Oil at up to 50 bar drives the jaws of a lathe steady rest through this piston and its rod. Datum: the cylinder block's front face.

- Bore 50 mm, floor 83 mm behind the datum.
- A gland with a 16 mm hole ends 13.5 mm behind the datum and stops the piston there. The floor stops it the other way, after 57.8 mm.
- The driven slide has a T-slot: a lip 8 thick with an 11 mm gap, then a space 8.2 long and 25 wide. With the piston on the gland, the slot's end wall is 77 mm ahead of the datum.
- It pushes with 9.8 kN and pulls with 8.8 kN. The slide may sit slightly off the bore's axis, and the rod must not be bent by it.
- Oil must still get behind the piston when it rests on the floor.
- Yearly need: 200.

Piston and rod are one turned piece of 42CrMo4, so there is no joint to seal or work loose. The running diameters are ground and the piece is chromed against wear and coolant.

The rod's length follows from the stops: 77 + 13.5 = 90.5 mm. The piston is 10 mm long, with an O-ring groove. Behind it a boss, 20 mm across and 1.7 long, meets the floor, so oil still reaches most of the piston's face. Together they leave the 57.8 mm of travel.

The rod ends in a button head, 8 mm long, behind a 9.5 mm neck. In the 11 mm gap the neck can float 0.75 mm each way, so a small misalignment does not load the gland. The neck is the weakest section: 9,817/70.9 = 138 MPa, low for this steel. The head's front edge and the rod's shoulder are chamfered, so the gland's seal slips on uncut.

CAD program (CadQuery, mm):

```python
"""Piston. Piston and rod in one; the piston's front is z = 0."""

import cadquery as cq

WORK_MIN, WORK_MAX, WORK_GAP = 12, 115, 0.5
BACK_STROKE = 5  # further opening: the largest work passes between the guards
OVERTRAVEL = 0.8  # the smallest work is gripped before the piston lands
ROLLER_D = 37
OPEN_R = (WORK_MAX + ROLLER_D) / 2 + WORK_GAP
STROKE = OPEN_R - (WORK_MIN + ROLLER_D) / 2 + OVERTRAVEL
LEAD_IN = 0.5
NOTCH_X = -162
SLIDE_REAR = -154
TEE_LIP = 8
TEE_L = 8.2
BORE_D, BORE_DEPTH, ROD_D = 50, 83, 16
GLAND_L = 11.5
GLAND_NOSE_L = 2
PISTON_L, PISTON_BOSS_D, PISTON_FIT = 10, 20, 0.1
ROD_NECK_D, ROD_NECK_L, ROD_HEAD_L, ROD_CHAMFER = 9.5, 9, 8, 1
PISTON_DEPTH = GLAND_L + GLAND_NOSE_L + STROKE
PISTON_BOSS_L = BORE_DEPTH - BACK_STROKE - PISTON_DEPTH - PISTON_L
PISTON_X = NOTCH_X - PISTON_DEPTH
ROD_L = SLIDE_REAR + TEE_LIP + TEE_L - PISTON_X
PISTON_SEAL = (45, 2.5, 46, 3.3, -4.5)


def seal_groove(seal, open_d):
    _, _, groove_d, width, z = seal
    return (
        cq.Workplane("XY", origin=(0, 0, z))
        .circle(open_d / 2)
        .circle(groove_d / 2)
        .extrude(width / 2, both=True)
    )


piston_d, rod_d = BORE_D - PISTON_FIT, ROD_D - PISTON_FIT
neck_from = ROD_L - ROD_HEAD_L - ROD_NECK_L

piston = (
    cq.Workplane("XY")
    .circle(piston_d / 2)
    .extrude(-PISTON_L)
    .edges("%CIRCLE")
    .chamfer(LEAD_IN)
    # boss
    .faces("<Z")
    .workplane()
    .circle(PISTON_BOSS_D / 2)
    .extrude(PISTON_BOSS_L)
    # rod
    .faces(">Z")
    .workplane()
    .circle(rod_d / 2)
    .extrude(neck_from)
    .faces(">Z")
    .edges()
    .chamfer(ROD_CHAMFER)
    # neck
    .faces(">Z")
    .workplane()
    .circle(ROD_NECK_D / 2)
    .extrude(ROD_NECK_L)
    # head
    .faces(">Z")
    .workplane()
    .circle(rod_d / 2)
    .extrude(ROD_HEAD_L)
    .faces(">Z")
    .edges()
    .chamfer(ROD_CHAMFER)
    .cut(seal_groove(PISTON_SEAL, BORE_D))
)

result = piston
```
